Four leads leave a drone's power compartment through a notch in its 2.7 mm wall, and this piece keeps spray out round them. The notch is 54 mm wide and 13 mm high, open at the bottom, where a cover with a foam seal later shuts it. Measured from the notch's centre, the leads cross at mid-height: a 5.8 mm pump cable at -21 mm, two battery leads of about 9 mm at -9 and +9 mm, and a 4.9 mm signal cable at +21 mm. Outside the wall there is 4 mm of free depth and 31 mm to each side of the centre. The leads warm up at full thrust and are tugged in service. One goes in each of 3,000 drones a year.

Sealing four different leads in one notch calls for rubber, and EPDM stands weather and warm leads. It is pressed in one piece. The loom is made on the bench, so the leads are threaded through before their ends go on, and the gland needs no slit that could leak.

Each bore is 0.3 to 0.4 mm smaller than its lead. The core is 54.8 mm wide and 0.4 mm taller than the notch, so the cover squeezes it against the notch's roof. On each face of the wall a 2.5 mm thick flange reaches 1.5 mm past both ends of the core. The wall's edges sit in the grooves between, which hold the gland when a lead is tugged. It slides in from below and stays within the 4 mm outside the wall.

The model, in CadQuery:

```python
"""Lead gland. Threaded on the leads when the loom is made, then slid into the notch of the power compartment's wall, which is centred on z = 0; x runs along the notch and y up, from its centre."""

import cadquery as cq

RUBBER_GRIP = 0.8  # by which the core is wider than the notch; it is taller by half as much
WALL = 2.7
BODY_BOTTOM = -48
LANE_W = 54
LANE_TOP = -35
LEAD_Z = (LANE_TOP + BODY_BOTTOM) / 2
GLAND_HOLES, GLAND_LIP = [(-21, 5.4), (-9, 8.6), (9, 8.6), (21, 4.6)], 1.5  # place along x and bore for pump lead, battery leads and signal lead; then the flanges' reach past the core

half, top, groove = (LANE_W + RUBBER_GRIP) / 2, LANE_TOP - LEAD_Z, WALL / 2

core = (
    cq.Workplane("XY")
    .box(2 * half, 2 * top + RUBBER_GRIP / 2, WALL)
    .translate((0, RUBBER_GRIP / 4, 0))
)
flange = (
    cq.Workplane("XY")
    .workplane(offset=groove)
    .rect(2 * (half + GLAND_LIP), 2 * top)
    .extrude(2.5)
)
gland = core.union(flange).union(flange.mirror("XY"))
for x, bore in GLAND_HOLES:
    gland = gland.faces(">Z").workplane(origin=(x, 0, 0)).hole(bore)

result = gland
```
